This part ends the quarter turn of a valve actuator by meeting two stop screws. It sits on the vertical drive shaft; measure from the shaft's axis and the shoulder underneath.

The shaft's square is 14.88 mm across flats, with three corners of 3.3 mm radius and one of 7 mm, which points back and right when shut. An O-ring 14.9 mm across passes through the part at assembly.

The hardened screws come from the back, 12 mm left and right of the axis and 4 mm above the shoulder. Their flat 4 mm tips stand 10.5 mm behind the axis and turn in another 0.85 mm to trim 5 degrees. The left one stops shutting, the right one opening, 90 degrees anticlockwise from above.

Stalled torque is 31.8 Nm. A washer lies 8 mm up in the 37 mm round pocket. Expect grease, -20 to 80 °C and 300,000 cycles. We need 3,000 a year.

At 12 mm from the axis, the stalled torque puts 31.8 ÷ 0.012 = 2,650 N on a screw. Turned in fully, it touches with its tip's edge only, at a 9.1 mm lever and about 3,500 N. A soft face would dent there and the end position would drift, so the cam is C45, milled and hardened.

A 36.4 mm disc is cut to two faces at right angles, 10.5 mm from the axis, so screws set level give 90 degrees. The faces reach 14.9 mm out, past the tips' outer edges at 14 mm. A thickness of 7.8 mm leaves 0.2 mm of play.

The square hole is 15 mm across, which clears the shaft and the O-ring. Its 7 mm corner allows only one position. It also faces the 10.5 mm outer radius, leaving 2.8 mm of wall; a 3.3 mm corner would leave 1.3 mm. The other corners, at 3.3 mm, admit a 6 mm cutter.

CAD program (CadQuery, mm):

```python
"""Stop cam."""

import cadquery as cq

CAM_POCKET_D = 37
CAM_D, CAM_T, CAM_FACE = CAM_POCKET_D - 0.6, 7.8, 10.5
CAM_SQUARE = 15
CAM_CORNER = 3.3
CAM_KEY_CORNER = 7


def cam_square(play=0):
    """One corner is rounder than the rest, so the cam goes on one way only."""
    return (
        cq.Workplane("XY")
        .rect(CAM_SQUARE - play, CAM_SQUARE - play)
        .extrude(CAM_T)
        .edges("|Z")
        .edges("not >(1, 1, 0)")
        .fillet(CAM_CORNER)
        .edges("|Z")
        .edges(">(1, 1, 0)")
        .fillet(CAM_KEY_CORNER)
    )


def cam_outline():
    faces = (
        cq.Workplane("XY")
        .center(CAM_FACE - CAM_D, CAM_FACE - CAM_D)
        .rect(2 * CAM_D, 2 * CAM_D)
        .extrude(CAM_T)
        .edges("|Z")
        .fillet(CAM_FACE)
    )
    return cq.Workplane("XY").circle(CAM_D / 2).extrude(CAM_T).intersect(faces)


cam = cam_outline().cut(cam_square())

result = cam
```
